A therapist steadies a walking patient by two upright grips on the back of an exoskeleton, indoors and with bare or gloved hands, and may pull one straight back with 400 N at mid-height. From the centre of a grip's lower seat, the upper seat lies 132 mm higher and 10 mm further outboard; both seats are level and 18 mm wide, an M5 screw reaches 8 mm beyond each along the vertical, and the flat back panel lies 40 mm in front of their centres. The maker needs 200 grips a year, half of them for each side.

Taken as a beam on two supports, the grip sees 400 × 132 / 4 = 13,200 N mm. A 16 mm square bar with 3.5 mm bevels has a section modulus of about 540 mm³, so the stress is 25 MPa, about a tenth of what 6061-T6 yields at.

The size is therefore set by the hand. The bevels make an octagon without sharp edges, and 40 − 8 = 32 mm stays free for the fingers in front of the bar.

The whole bar lies in one plane, so it is milled from plate in two set-ups; a jig then holds it for the M5 threads in its ends, 10 mm deep. It is the same front and back, so turned over it fits the other side. Between its ends it bows inward.

The part in build123d (millimetres):

```python
"""Handle. x runs outboard from the exoskeleton's middle plane, y up from the floor, z fore and aft.

The centre of the lower seat is at (80, 1276, 0). The seats are faces of two bridges, BRIDGE_T thick, whose middles are at the heights BRIDGE_Z.
"""

from math import atan2, copysign, cos, degrees, tan
from build123d import *

BRIDGE_Z = (1269, 1415)
BRIDGE_T = 14
HANDLE_Y = (80, 90)
HANDLE_T, HANDLE_BEVEL = 16, 3.5
PITCH = {2.5: 0.45, 3: 0.5, 4: 0.7, 5: 0.8, 6: 1, 8: 1.25}
Y = Vector(0, 1, 0)
Z = Vector(0, 0, 1)
CUT = Mode.SUBTRACT


def corner(before, at, after):
    """A rounded corner: where its arc starts, its middle, its end, and the turn in degrees (+ to the left)."""
    p, r = Vector(at[:2]), at[2] if len(at) > 2 else 0
    a, b = (p - Vector(before[:2])).normalized(), (Vector(after[:2]) - p).normalized()
    turn = atan2(a.cross(b).Z, a.dot(b))
    reach = r * tan(abs(turn) / 2)
    return p - a * reach, p + (b - a).normalized() * (r / cos(turn / 2) - r) if r else p, p + b * reach, degrees(turn)


def face_of(arcs):
    edges = []
    for (start, middle, end), following in zip(arcs, arcs[1:] + arcs[:1]):
        if (end - start).length > 1e-6:
            edges.append(Edge.make_three_point_arc(start, middle, end))
        if (following[0] - end).length > 1e-6:
            edges.append(Edge.make_line(end, following[0]))
    return Face(Wire(edges))


def outline(*corners):
    """A sketch through corners (x, y) or (x, y, radius)."""
    return face_of([corner(corners[k - 1], c, corners[(k + 1) % len(corners)])[:3] for k, c in enumerate(corners)])


def shifted(path, d):
    """An open path of corners (x, y, radius), moved d to its left."""
    out = []
    for k, (x, y, r) in enumerate(path):
        ways = [(Vector(b[:2]) - Vector(a[:2])).normalized() for a, b in zip(path[max(k - 1, 0):], path[max(k, 1):k + 2])]
        a, b = Z.cross(ways[0]), Z.cross(ways[-1])
        p = Vector(x, y) + (a + b) * (d / (1 + a.dot(b)))
        out.append((p.X, p.Y, r - d * copysign(1, a.cross(b).Z) if r else 0))
    return out


def strip(path, thickness):
    """The section of a bent strip that lies to the left of a path."""
    return outline(*path, *reversed(shifted(path, thickness)))


def pad(sketch, z0, z1, plane=Plane.XY, mode=Mode.ADD):
    sketches = sketch if isinstance(sketch, list) else [sketch]
    return extrude(Sketch([plane.offset(z0).location * s for s in sketches]), abs(z1 - z0), dir=plane.z_dir * copysign(1, z1 - z0), mode=mode)


def spot(point, out):
    """A place on a face, with its z pointing out of the metal."""
    return Plane(origin=point, z_dir=out).location


def bore(places, *steps):
    """Holes with the section (diameter, depth), ..., from the mouth inward."""
    section = outline((0, 0), *((d / 2, -deep) for d, deep in steps), (0, -steps[-1][1]))
    with Locations(*places):
        add(Solid.revolve(Plane.XZ.location * section, 360, Axis.Z), mode=CUT)


def tapped(places, m, depth):
    """Blind threads, with the tap drill three pitches deeper."""
    bore(places, (m, 0), (m, depth), (m - PITCH[m], depth), (m - PITCH[m], depth + 3 * PITCH[m]))


low, top = BRIDGE_Z[0] + BRIDGE_T / 2, BRIDGE_Z[1] - BRIDGE_T / 2
middle = [(HANDLE_Y[0], low, 0), (HANDLE_Y[0], low + 20, 25), (68, low + 58, 50), (HANDLE_Y[1], top - 20, 25), (HANDLE_Y[1], top, 0)]
with BuildPart() as handle:
    pad(strip(shifted(middle, -HANDLE_T / 2), HANDLE_T), -HANDLE_T / 2, HANDLE_T / 2)
    chamfer([e for f in handle.faces().filter_by(Axis.Z) for e in f.edges() if low + 1 < e.center().Y < top - 1], HANDLE_BEVEL)
    tapped([spot((HANDLE_Y[0], low, 0), -Y), spot((HANDLE_Y[1], top, 0), Y)], 5, 10)

result = handle.part
```
